Return air leaves a pass box's chamber through both side walls, and behind each wall a housing must hold a prefilter so that no air gets round it; that takes 600 a year. The wall is 1.2 mm thick with a cut-out of 400 x 284, covered on the chamber side by a flat grille; the filter is 370 x 280 x 20 with a 12 mm rim, seals on 6 mm foam to be squeezed to 3.8, and is held by four clips, 2 thick and 10 wide, under screw heads 2.2 high on 7.1 mm clinch standoffs at 190.55 either side of the centre and 90 above and below it. Half of 385 m³/h passes through, the outer shell stands 108.8 behind the wall's inner face with the rising air between, and filters are changed from the chamber every three months.

All the air has to cross the filter, so the housing is a pan whose four flanges are welded to the back of the wall, round the cut-out. It is laser-cut from 1.2 mm stainless 304, folded on four sides and welded at the corners.

Its inside matches the cut-out, 400 x 284, so the filter slides straight in with 2 mm above and below. The standoffs' holes leave the same 2 at its ends.

The flanges are 29 deep, which puts the floor 29 behind the grille. Foam 3.8, filter 20, clip 2 and screw head 2.2 add up to 28, so 1 mm stays free.

The floor's opening is 346 x 256, the filter's size less its rim, and the foam seals on the border that remains. Air passes it at 0.053 m³/s / 0.089 m² = 0.6 m/s. Behind the pan, 78.6 mm are left for the rising air.

The model, in CadQuery:

```python
"""Prefilter pocket."""

import cadquery as cq

SKIN = 1.2
SEAM = 0.15  # fitting gap at a welded edge
RELIEF = 0.3  # a bend stops this short of the next one at a corner
PREFILTER_W = 370
PREFILTER_H = 280
PREFILTER_RIM = 12
PREFILTER_PLAY = 2
CLIP_POST_D = 7.1
CLIP_X = (PREFILTER_W + CLIP_POST_D) / 2 + PREFILTER_PLAY
CLIPS = [(x, y) for x in (-CLIP_X, CLIP_X) for y in (-90, 90)]
POCKET_W, POCKET_H, POCKET_D = 400, PREFILTER_H + 2 * PREFILTER_PLAY, 29


def channel(plane, t, width, legs):
    """A U section with its back on y = 0 and its legs down."""
    x = width / 2
    return (
        cq.Workplane(plane)
        .moveTo(x, -legs)
        .lineTo(x, -2 * t)
        .tangentArcPoint((x - 2 * t, 0), relative=False)
        .lineTo(-x + 2 * t, 0)
        .tangentArcPoint((-x, -2 * t), relative=False)
        .lineTo(-x, -legs)
        .lineTo(-x + t, -legs)
        .lineTo(-x + t, -2 * t)
        .tangentArcPoint((-x + 2 * t, -t), relative=False)
        .lineTo(x - 2 * t, -t)
        .tangentArcPoint((x - t, -2 * t), relative=False)
        .lineTo(x - t, -legs)
        .close()
    )


def pan(width, height, depth):
    """A skin with its face on z = 0 and four flanges folded back, corner to corner for welding."""
    corner = 2 * SKIN + RELIEF  # a bend relief at each corner, which the weld fills

    def folded(plane, across, along):
        flanges = (
            cq.Workplane(plane)
            .center(0, -(depth + corner) / 2)
            .pushPoints([(-(across - SKIN) / 2, 0), ((across - SKIN) / 2, 0)])
            .rect(SKIN, depth - corner)
            .extrude(along / 2 - SKIN - SEAM, both=True)
        )
        return channel(plane, SKIN, across, depth).extrude(along / 2 - corner, both=True).union(flanges)

    return folded("XZ", width, height).union(folded("YZ", height, width))


opening = (
    cq.Workplane("XY")
    .rect(PREFILTER_W - 2 * PREFILTER_RIM, PREFILTER_H - 2 * PREFILTER_RIM)
    .extrude(-SKIN)
    .edges("|Z")
    .fillet(4)
)
clip_holes = cq.Workplane("XY").pushPoints(CLIPS).circle(CLIP_POST_D / 2).extrude(-POCKET_D)

result = pan(POCKET_W + 2 * SKIN, POCKET_H + 2 * SKIN, POCKET_D).cut(opening).cut(clip_holes)
```
